A rotary evaporator's glass tube is locked by turning a ring on the hub. This part lets the other hand hold the hub still.

Millimetres from the housing's front face, positive toward the flask:
- Hub: 34.9 across up to -6, then 30 to 0, then a 34 mm thread. It has a radial M3 thread at -10.5 and a circlip that ends at -16.5.
- Housing: opening 49 across, which the turning part should nearly fill against splashes.
- Lock ring: a sleeve 40 across starts at 1; its grip, 64 across, starts at 10.

Duty:
- 1.8 Nm by hand, either way.
- Turns with the hub at up to 300 rpm.
- Water, ethanol and acetone.
- 3,000 a year. It is fitted before the housing is closed.

The hand has only the 10 mm between housing and lock ring. The collar puts a ring there, 72 mm across and 8 mm wide, with 1 mm free on either side. At that size 1.8 Nm needs 1.8 / 0.036 = 50 N at the rim.

- A sleeve with a 35.2 mm bore reaches back onto the hub's plain part. One M3 screw fixes it there, inside the housing, out of the fingers' way. It takes 1.8 Nm / 17.5 mm = 103 N, which presses on 3 x 3.0 mm of plastic with 11 MPa.
- In the housing's opening the sleeve swells to 47 mm and leaves a 1 mm gap against splashes.
- Toward the flask the bore widens to about 42 mm, so the lock ring's sleeve turns freely in it.

PP-GF30 withstands the solvents and is moulded in one shot. Disc and rim are both 2.5 mm thick, and all steps open along the pull. The rim's edge has one notch, 8 mm wide. The screw hole is drilled afterwards.

CAD program (FreeCAD, mm):

```python
"""Hub collar. Z runs along the hub toward the flask; the housing's front face lies at z = 66."""

import math

import FreeCAD as App
import Part
from FreeCAD import Vector

LEFT = Vector(-1, 0, 0)
WALL = 2.5
BEARING_BORE = 35
RING_X = (67, 81)
RING_R = 36
HUB_COLLAR_X, HUB_COLLAR_NECK, COLLAR_SCREW_X = (51, 75), 23.5, 55.5


def spin(corners):
    """Revolves (r, z) corners about Z."""
    points = [Vector(r, 0, z) for r, z in corners]
    section = Part.Face(Part.makePolygon(points + points[:1]))
    return section.revolve(Vector(0, 0, 0), Vector(0, 0, 1), 360)


def drilled(at, along, d, depth):
    return Part.makeCylinder(d / 2, depth, at, along)


COLLAR_SLEEVE_R = BEARING_BORE / 2 + 3.2
HUB_COLLAR_HOLES = [drilled(Vector(HUB_COLLAR_NECK, 0, COLLAR_SCREW_X), LEFT, 3.1, 7)]


def collar_window():
    """The notch in the rim's edge, open toward the flask."""
    size, height, draft = 8, 5, 3
    floor = HUB_COLLAR_X[1] - 4
    outlines = []
    for h in (0, height):
        half = size / 2 + h * math.tan(math.radians(draft))
        points = [Vector(RING_R + x * half, y * half, floor + h)
                  for x, y in ((-1, -1), (1, -1), (1, 1), (-1, 1))]
        outlines.append(Part.makePolygon(points + points[:1]))
    window = Part.makeLoft(outlines, True, True)
    window.rotate(Vector(0, 0, 0), Vector(0, 0, 1), 192)
    return window


def hub_collar_moulding():
    """The outer ring at the flask's end: one hand holds the hub by it while the other turns the lock ring."""
    (start, rim), back, bore = HUB_COLLAR_X, RING_X[0], BEARING_BORE / 2 + 0.1
    collar = spin([
        (bore, start), (COLLAR_SLEEVE_R - 0.1, start), (COLLAR_SLEEVE_R + 0.1, back - 6),
        (HUB_COLLAR_NECK - 0.1, back - 3), (HUB_COLLAR_NECK, back),
        (RING_R - 0.2, back), (RING_R, rim), (RING_R - WALL, rim),
        (RING_R - WALL - 0.2, back + WALL), (bore + 3.5, back + WALL),
        (bore + 3.3, back - 2), (bore + 0.2, back - 5),
    ])
    return collar.cut(collar_window())


result = hub_collar_moulding().cut(HUB_COLLAR_HOLES)
Part.show(result)
```
